In a tower of winch drives this column holds two 3 mm decks 72 mm apart, face to face. Each deck has an 11 mm centre hole and, 10 mm from the axis, a 3.4 mm hole for a 3 mm dowel 12 mm long. An M8 screw from below reaches 15 mm past the column's lower face. Another from above reaches 18 mm past its upper face and clamps the rest of the tower with about 740 N. The upper dowel must stand 7 mm proud, to pass its deck and enter the next column. Tendons add up to 100 N of compression. Tubes and winches leave a clear circle of about 60 mm. The tower is used indoors and must be easily carried; ten columns are needed a year.

Acetal turns and taps cleanly from rod, and at this size the column is about 100 g lighter than in aluminium. A 38 mm diameter gives the decks a broad seat inside the 60 mm available. Under 840 N the stress is only 840 / 1,080 = 0.8 MPa.

A 10.6 mm spigot at each end centres a deck. It is 1.2 mm long, less than half the deck's thickness, so a spigot from the other side also fits.

Both ends are drilled 30 mm deep and tapped M8 for 25 mm, measured from the spigot's end. The upper screw engages about 19 mm and the lower one 16 mm, so neither reaches the end of its thread.

The dowel holes are 2.95 mm for a press fit. The lower is 9.5 mm deep and leaves 2.5 mm of dowel in its deck. The upper is 5 mm deep and leaves the 7 mm asked for.

The model, in OpenSCAD:

```openscad
// Lower column.

$fn = 96;

COLUMN_D = 38;
COLUMN_H = 72;
SPIGOT_D = 10.6;
SPIGOT_H = 1.2;
M8 = 8;
M8_CORE = 6.8;
M8_THREAD = 25;
M8_DRILLED = 30;
DOWEL_R = 10;
DOWEL_AZIMUTH = 180;
DOWEL_SEAT = 2.95;
DOWEL_DEEP = 9.5;
DOWEL_SHALLOW = 5;
EDGE = 0.4;
eps = 0.01;

// Of a 118 degree drill.
function point_depth(d) = d / 2 / tan(59);

// A blind hole that goes down from z = 0.
module drilled(d, depth) {
    rotate_extrude()
        polygon([[0, eps], [d / 2, eps], [d / 2, -depth], [0, -depth - point_depth(d)]]);
}

// The half section of an end that stands on a plate.
function spigot_end(d) = [
    [SPIGOT_D / 2 - EDGE, -SPIGOT_H],
    [SPIGOT_D / 2, EDGE - SPIGOT_H],
    [SPIGOT_D / 2, 0],
    [d / 2 - EDGE, 0],
    [d / 2, EDGE]
];

module column(bore) {
    half = concat(bore, spigot_end(COLUMN_D));
    upper_half = [for (i = [len(half) - 1 : -1 : 0]) [half[i][0], COLUMN_H - half[i][1]]];

    difference() {
        rotate_extrude()
            polygon(concat(half, upper_half));

        rotate([0, 0, DOWEL_AZIMUTH])
            translate([0, -DOWEL_R, 0]) {
                // lower end
                rotate([180, 0, 0])
                    drilled(DOWEL_SEAT, DOWEL_DEEP);
                // upper end
                translate([0, 0, COLUMN_H])
                    drilled(DOWEL_SEAT, DOWEL_SHALLOW);
            }
    }
}

thread = M8_THREAD - SPIGOT_H;
floor_z = M8_DRILLED - SPIGOT_H;

column([
    [0, floor_z + point_depth(M8_CORE)],
    [M8_CORE / 2, floor_z],
    [M8_CORE / 2, thread],
    [M8 / 2, thread],
    [M8 / 2, -SPIGOT_H]
]);
```
